A server card has three board tabs on its top edge for link bridges. Each unused tab needs a guard that stays on in transit and comes off by hand, without tools, with under 30 N. That makes 600,000 a year.

Seen from the tab's centre, z forward from the board's back, depths down from the card's top, mm:

- Tab: 38 wide, z 0 to 1.57, its edge 2.3 down, with 3 wide slots beside it down to 9.15.
- Frame opening: 49.5 wide at its front, widening evenly to 50 at its back, from z −2.6 to 4.5.
- Frame rib in front of the tab: 38 long, rear face at z 4.7, where its underside is 10.1 down.
- The steel back cover has a bay 44.4 wide, 9.15 deep, to be closed.
- A hand pressing the card into its slot may push here.
- UL 94 V-0, 60 °C.

Hand removal and retention in one piece mean snap arms, so it is injection moulded in PC-ABS V-0.

The 49 long, 1.2 thick top fills the opening with 0.25 of play. Two arms, 5 wide and 1 thick, reach down to the rib and catch 0.7 under it. Bending an arm by 0.7 over 9 mm takes about 3 N. The barbs slope at 45°, so with friction the pair lets go at around 10 N, to be tested. Strain at the root is 1.5 x 1 x 0.7 / 9² = 1.3%.

If the cover tipped, the barbs would slip off. Two stiff prongs therefore lie on the board's front and reach 12 down, past the barbs' catching faces.

A skirt 44 wide closes the bay in the back cover. It is set in by 0.6, which leaves a ledge for a fingernail. A rail under the top stands on the tab's edge and passes a hand's push straight into the board.

The part in FreeCAD (millimetres):

```python
"""Bridge cover. Its axes: along the card, card Z, and down from the card's top."""

from math import radians, sin, tan

import FreeCAD as App
import Part
from FreeCAD import Vector

TOP = 111.15
BOARD_T = 1.57
BACK = -2.6
COVER_L = 49
COVER_EDGE = 4.5
COVER_T = 1.2
COVER_PLAY = 0.25
TAB_W, TAB_SLOT, TAB_ROOT = 38, 3, 102  # each tab carries eight lanes each way
ARM_X, ARM_W, ARM_T, BARB, CATCH_Y, CATCH_Z, NAIL_LEDGE = 13, 5, 1, 0.7, 101.8, 4.7, 0.6
PRONG_W, PRONG_T, PRONG_L, PRONG_LEAD = 1.4, 2.4, 12, 0.8
BOARD_INSET = 2.3
RIB_T = 1.8
DRAFT_IN = 2


def outline(corners, radii, inset, z):
    """A closed wire at height z, moved inward by inset. A radius of 0 leaves its corner sharp."""
    points = [Vector(x, y, z) for x, y in corners]
    bends = []
    for i, radius in enumerate(radii):
        to_last = (points[i - 1] - points[i]).normalize()
        to_next = (points[(i + 1) % len(points)] - points[i]).normalize()
        inward = (to_last + to_next).normalize()
        half = to_last.getAngle(to_next) / 2
        corner = points[i] + inward * (inset / sin(half))
        if radius:
            r = radius - inset
            bends.append([
                corner + to_last * (r / tan(half)),
                corner + inward * (r / sin(half) - r),
                corner + to_next * (r / tan(half)),
            ])
        else:
            bends.append([corner])

    edges = []
    for i, bend in enumerate(bends):
        if len(bend) == 3:
            edges.append(Part.Arc(*bend).toShape())
        edges.append(Part.LineSegment(bend[-1], bends[(i + 1) % len(bends)][0]).toShape())
    return Part.Wire(edges)


def drafted(x0, x1, y0, y1, radius, end):
    """A rounded oblong on the cover's inner face, which narrows toward its end."""
    corners = [(x0, y0), (x1, y0), (x1, y1), (x0, y1)]
    inset = (end - COVER_T) * tan(radians(0.6))
    return Part.makeLoft(
        [outline(corners, [radius] * 4, 0, COVER_T), outline(corners, [radius] * 4, inset, end)], True, True
    )


def cover_corners():
    """A cover's top in X and card Z."""
    half, front, lean = COVER_L / 2, COVER_EDGE - COVER_PLAY, (COVER_EDGE - BACK) * tan(radians(DRAFT_IN))
    return [(-half - lean, BACK), (half + lean, BACK), (half, front), (-half, front)]


def arm_corners():
    """A snap arm from the side. Its barb catches under the frame's rib, and slopes at 45 degrees so that it pulls off again."""
    front, catch = COVER_EDGE - COVER_PLAY, TOP - CATCH_Y + RIB_T / 2 - 0.1
    return [(front - ARM_T, COVER_T), (front, COVER_T), (CATCH_Z - 0.1, catch - 0.05), (CATCH_Z + BARB, catch + BARB + 0.05),
            (CATCH_Z + BARB - 0.05, catch + BARB + 0.4), (front + 0.05, catch + 2.8), (front - ARM_T / 2, catch + 2.8)]


def prong_corners():
    """A prong from the side. It lies on the board as far down as the barbs, so that the cover can't tip and slip them."""
    back, front, lean = BOARD_T, BOARD_T + PRONG_T, (PRONG_L - COVER_T) * tan(radians(0.5))
    return [(back, COVER_T), (front, COVER_T), (front - lean, PRONG_L), (back + PRONG_LEAD, PRONG_L), (back + lean, PRONG_L - PRONG_LEAD)]


def cover_leg(corners, width):
    """An arm or a prong from its side view, with draft on its flanks"""
    side = Part.makePolygon([Vector(-width, y, z) for y, z in corners + corners[:1]])
    leg = Part.Face(side).extrude(Vector(2 * width, 0, 0))
    return leg.common(drafted(-width / 2, width / 2, 0, 2 * COVER_EDGE, 0.5, 15))


skirt, behind, rib_x = TAB_W / 2 + TAB_SLOT, BACK + NAIL_LEDGE, TAB_W / 2 - 1.2
arm, prong = cover_leg(arm_corners(), ARM_W), cover_leg(prong_corners(), PRONG_W)

corners = cover_corners()
radii = [0, 0, 1, 1]
cover = Part.makeLoft(
    [outline(corners, radii, COVER_T * tan(radians(1)), 0), outline(corners, radii, 0, COVER_T)], True, True
)
# A skirt, set in so that a fingernail gets under the top, and a rail that passes a hand's push to the tab's edge
cover = cover.fuse(drafted(-skirt, skirt, behind, behind + COVER_T, 0.3, TOP - TAB_ROOT - 0.5))
cover = cover.fuse(drafted(-rib_x, rib_x, 0.4, BOARD_T + 0.2, 0.2, BOARD_INSET))
for x in (-rib_x, rib_x):
    cover = cover.fuse(drafted(x - 0.6, x + 0.6, behind + 0.5, BOARD_T + 1, 0.2, BOARD_INSET))
    cover = cover.fuse(prong.translated(Vector(x, 0, 0)))
for x in (-ARM_X, ARM_X):
    cover = cover.fuse(arm.translated(Vector(x, 0, 0)))

result = cover.removeSplitter()
Part.show(result)
```
